Side wall of a tracked robot's hull, four a year. Origin midway between the axles on the inner face, x toward the driven one, y up, z outward; mm. Circuit board, encoders and the flipper motors' mounts lie on the inner face, and these motors reach outward through the wall; axle carriers, track motor, bulkheads, battery tray and floor on the outer.
- Driven axle (250,0): housing ø67, three M3 on ø73.
- Idler (−250,0): carrier ø56, M5 at (−164,±18), (−192,±32), posts ø6 at (−188,±16), sliding ±1.5 in x; fixed cam pivot ø10 at (−164,0).
- Flipper motors ø60 at (±85,23), sliding ±2 toward their axles; from each, along that line: M5 (40.5,0), (−24,±32), dowel ø5 (−38,0).
- Track motor: neck ø33 at (144.4,−23), sliding ±1.5 in x; M5 from it (25.5,±23), (−37.5,0); carrier sunk 4, its corners from it (−44,±8), (−20,±28), (30.5,±28).
- Bulkheads x=±180: M3 y=±20,±44; dowel ø3 y=32.
- Deck, edge y=66: M4 x=±58,±140,±222; dowels ø3 x=±100. End covers, radius 66: M3 x=±14,±125,±236 underneath, 0° and 70° up at each end.
- Floor tongues 18×3: y=−54 to −57, x=−152,−82,0,78.
- M3: battery tray (±25,±45), circuit board (±44,−13), (±44,−57), encoder posts (188,±16).
- Cables: ø26 (±63,−37), ø9 (±145,38).
Axle bearings: 4.7 kN each.

Everything that drives one side of the robot hangs on this wall, and three motors and one axle must slide on it. I cut it from 8 mm 6061 plate: at four a year no casting pattern pays. The deck's M4 threads enter the edge, and 8 mm leaves 2 mm of metal on either side of them. A bearing's 4.7 kN on the 67 mm seat is only 4700 / (67 × 8) = 8.8 MPa.

So the plate can be thinned between its fixings. Pockets 5.5 mm deep leave a 2.5 mm web, and full thickness stays round the axles and screw rows. Beside the idler's slot, at x = −220, that rim is only 1.5 mm wide; the cam takes the track's pull, not the rim.

Whatever slides gets slots: ±1.5 mm along the hull for the idler and track motor, ±2 mm on a slant toward the axles for the flipper motors. The track motor's carrier sits in a pocket 4 mm deep. The driven axle's seat is a plain bore with a lead-in. Shallow slots, 3 mm deep, take the floor's tongues. Three are 26 mm long. At that length the middle one would leave under 0.2 mm of metal to the cover screws' holes at x = ±14, and a drill could break through. So I cut it 24.5 mm long, which leaves 0.8 mm and still takes the 18 mm tongue.

The part in CadQuery (millimetres):

```python
"""Frame plate. A wall of the spine. It carries the axles, motors and bay of one side; the idler axle and all three motors slide."""

from math import atan2, copysign, cos, degrees, radians, sin, sqrt
import cadquery as cq

THREAD_PITCH = {2: 0.4, 2.5: 0.45, 3: 0.5, 4: 0.7, 5: 0.8, 6: 1.0}
CLEARANCE = {2: 2.4, 2.5: 2.9, 3: 3.4, 4: 4.5, 5: 5.5, 6: 6.6}
LEAD_IN = 0.4
DOWEL_FIT = 0.02
DOWEL_HOLD = {3: 5, 5: 8}  # the length that is pressed in
TAKE_UP = 1.5  # each way, of the idler axle and the track motor; both are drawn half way
WHEELBASE = 500
FRAME_R = 66
FRAME_THICK = 8
BULKHEAD_X = 180
BAY_HALF = 54
BULKHEAD_SCREWS = (-44, -20, 20, 44)
BULKHEAD_DOWEL = 32
BED_THICK = 6
BED_TONGUES, BED_TONGUE = (-152, -82, 0, 78), (18, 3)
CAM_X = 86
CAM_JOURNAL = 10
SLIDE_SCREWS = ((CAM_X, 18), (CAM_X, -18), (58, 32), (58, -32))  # all clear of sprocket and chain, so that a key reaches them from the open nose
DECK_SCREWS, DECK_DOWELS = (-222, -140, -58, 58, 140, 222), (-100, 100)
BELLY_SCREWS, NOSE_SCREWS = (14, 125, 236), (70, 0)  # along the belly; degrees round the nose
TRAY_SCREWS = (50, 90)
BAY_CABLE_HOLES, ENCODER_LEAD = ((-63, -37), (63, -37)), (145, 38)
BOARD_AT = (0, -35)
BOARD_SCREWS = (88, 44)
MOTOR_D = 60
TRACK_CENTRES, SWING_CENTRES, MOTOR_Y = 108.1, 166.6, 23  # a chain needs no pretension: its motor is slid by hand until 2 mm of sag is left
TRACK_MOTOR = (WHEELBASE / 2 - sqrt(TRACK_CENTRES**2 - MOTOR_Y**2), -MOTOR_Y)
SWING_MOTOR_X = WHEELBASE / 2 - sqrt(SWING_CENTRES**2 - MOTOR_Y**2)
MOUNT_NECK = 33
CUP_TRAVEL = 2
CUP_SCREWS = ((40.5, 0), (-24, 32), (-24, -32))
CUP_JACK = (-38, 0)
MOTOR_SLIDE, MOTOR_SLIDE_SCREWS, MOTOR_SLIDE_SINK = ((-44, 8), (-20, 28), (30.5, 28)), ((25.5, 23), (25.5, -23), (-37.5, 0)), 4
RING_PILOT = 56
KEEPER_PCD = 73
HOUSING_PILOT = 67
ENCODER_POSTS = ((62, 16), (62, -16))
BEAM_LEAD_HOLE = 9


def tapped(body, points, d, depth=None):
    """Tapped holes at the given points; a blind one is drilled three pitches deeper."""
    body = body.pushPoints(points).hole(d, depth)
    if depth:
        body = body.pushPoints(points).hole(d - THREAD_PITCH[d], depth + 3 * THREAD_PITCH[d])
    return body


def slotted(body, points, width, travel):
    """Slots along X, through the plate."""
    return body.pushPoints(points).slot2D(width + 2 * travel, width).cutBlind(-FRAME_THICK)


def seat(body, points, d):
    """A bore with its lead-in."""
    return body.pushPoints(points).cskHole(d, d + 2 * LEAD_IN, 90)


def arc_pocket(body, centre, radius, start, end, width, depth):
    """A pocket along an arc, with round ends."""

    def at(r, angle, along=0):
        a = radians(angle)
        return (centre[0] + r * cos(a) - along * sin(a), centre[1] + r * sin(a) + along * cos(a))

    outer, inner, middle = radius + width / 2, radius - width / 2, (start + end) / 2
    return (
        body.moveTo(*at(outer, start))
        .threePointArc(at(outer, middle), at(outer, end))
        .threePointArc(at(radius, end, width / 2), at(inner, end))
        .threePointArc(at(inner, middle), at(inner, start))
        .threePointArc(at(radius, start, -width / 2), at(outer, start))
        .close()
        .cutBlind(-depth)
    )


def circle_of(pcd, count, start=0):
    return [(pcd / 2 * cos(a), pcd / 2 * sin(a)) for a in (radians(start + 360 * k / count) for k in range(count))]


def corners(length, width):
    return [(x * length / 2, y * width / 2) for x in (-1, 1) for y in (-1, 1)]


def mirrored(points):
    """An outline that is symmetric about X, from its upper half."""
    return [(x, -y) for x, y in points] + points[::-1]


def axles():
    return [(-WHEELBASE / 2, 0), (WHEELBASE / 2, 0)]


def cup_frame(end):
    """A flipper motor's place on the frame plate; X points to its axle."""
    angle = degrees(atan2(-MOTOR_Y, end * (WHEELBASE / 2 - SWING_MOTOR_X)))
    return cq.Location((end * SWING_MOTOR_X, MOTOR_Y, 0), (0, 0, 1), angle)


def under_cups(points):
    return [(cup_frame(end) * cq.Location((x, y, 0))).toTuple()[0][:2] for end in (-1, 1) for x, y in points]


def encoder_posts(end):
    return [(end * (WHEELBASE / 2 - x), y) for x, y in ENCODER_POSTS]


def wall_places(heights):
    return [(end * BULKHEAD_X, y) for end in (-1, 1) for y in heights]


def moved_by(at, points):
    return [(at[0] + x, at[1] + y) for x, y in points]


def pair(at, pitch):
    return [(at[0] - pitch / 2, at[1]), (at[0] + pitch / 2, at[1])]


top, (idler, driven) = FRAME_THICK, axles()
slide_room = [(x + copysign(TAKE_UP + 0.1, x), y + 0.1) for x, y in MOTOR_SLIDE]

# the workplane stays on the upper face
plate = cq.Workplane("XY", origin=(0, 0, top)).slot2D(WHEELBASE + 2 * FRAME_R, 2 * FRAME_R).extrude(-top)

# lightening pockets
for centre, starts, radius, wide in ((driven, (18, 138, 258), 48, 14), (idler, (78, 198), 43, 20)):
    for start in starts:
        plate = arc_pocket(plate, centre, radius, start, start + 84, wide, 5.5)
for at, size in (((0, 0), (76, 74)), ((-135, -38), (70, 26)), ((-148, 41), (48, 24)), ((154, 33), (36, 36)), ((-211, 0), (16, 96)), ((-135, -5), (26, 28))):
    plate = plate.cut(cq.Workplane("XY", origin=(*at, top)).rect(*size).extrude(-5.5).edges("|Z").fillet(6))

# the track motor's slide
plate = plate.cut(
    cq.Workplane("XY", origin=(*TRACK_MOTOR, top))
    .polyline(mirrored(slide_room))
    .close()
    .extrude(-MOTOR_SLIDE_SINK)
    .edges("|Z")
    .fillet(5.5)
)

for x in BED_TONGUES:
    length = BED_TONGUE[0] + (2 if x else 0.5)  # the middle one is shorter, to clear the cover screws' holes
    plate = plate.pushPoints([(x, -BAY_HALF - BED_THICK / 2)]).slot2D(length + BED_THICK, BED_THICK).cutBlind(-BED_TONGUE[1])

# slots for the idler's carrier and its screws, and the hole for the cam's pivot
plate = slotted(plate, [idler], RING_PILOT, TAKE_UP)
plate = slotted(plate, moved_by(idler, SLIDE_SCREWS), CLEARANCE[5], TAKE_UP)
plate = plate.pushPoints(moved_by(idler, [(CAM_X, 0)])).hole(CAM_JOURNAL)

# slots for the encoder posts and the motors
plate = slotted(plate, encoder_posts(-1), CLEARANCE[6], TAKE_UP)
plate = slotted(plate, [cup_frame(-1), cup_frame(1)], MOTOR_D + 1, CUP_TRAVEL)
plate = slotted(plate, [TRACK_MOTOR], MOUNT_NECK + 1, TAKE_UP)
plate = slotted(plate, moved_by(TRACK_MOTOR, MOTOR_SLIDE_SCREWS), CLEARANCE[5], TAKE_UP)

# holes from the upper face
plate = seat(plate, [driven], HOUSING_PILOT)
plate = plate.pushPoints(pair((0, ENCODER_LEAD[1]), 2 * ENCODER_LEAD[0])).hole(BEAM_LEAD_HOLE)
plate = tapped(plate, under_cups(CUP_SCREWS), 5)
plate = plate.pushPoints(under_cups([CUP_JACK])).hole(5 - DOWEL_FIT)
plate = plate.pushPoints(wall_places(BULKHEAD_SCREWS)).hole(CLEARANCE[3])
plate = plate.pushPoints(wall_places([BULKHEAD_DOWEL])).hole(3 + DOWEL_FIT)
plate = tapped(
    plate,
    corners(*TRAY_SCREWS) + moved_by(BOARD_AT, corners(*BOARD_SCREWS)) + moved_by(driven, circle_of(KEEPER_PCD, 3)) + encoder_posts(1),
    3,
)
plate = seat(plate, BAY_CABLE_HOLES, 26)

# holes in the rim: deck, belly and both noses
plate = plate.copyWorkplane(cq.Workplane("ZX", origin=(0, FRAME_R, top / 2)))
plate = tapped(plate, [(0, x) for x in DECK_SCREWS], 4, 8)
plate = plate.pushPoints([(0, x) for x in DECK_DOWELS]).hole(3 - DOWEL_FIT, DOWEL_HOLD[3] + 1.5)

plate = plate.copyWorkplane(cq.Workplane("XZ", origin=(0, -FRAME_R, top / 2)))
plate = tapped(plate, [(end * x, 0) for end in (-1, 1) for x in BELLY_SCREWS], 3, 7.5)

for end in (-1, 1):
    for a in NOSE_SCREWS:
        way = cq.Vector(end * cos(radians(a)), sin(radians(a)), 0)
        origin = cq.Vector(end * WHEELBASE / 2, 0, top / 2) + way * FRAME_R
        plate = plate.copyWorkplane(cq.Workplane(cq.Plane(origin=origin, xDir=(0, 0, 1), normal=way)))
        plate = tapped(plate, [(0, 0)], 3, 7.5)

result = plate
```
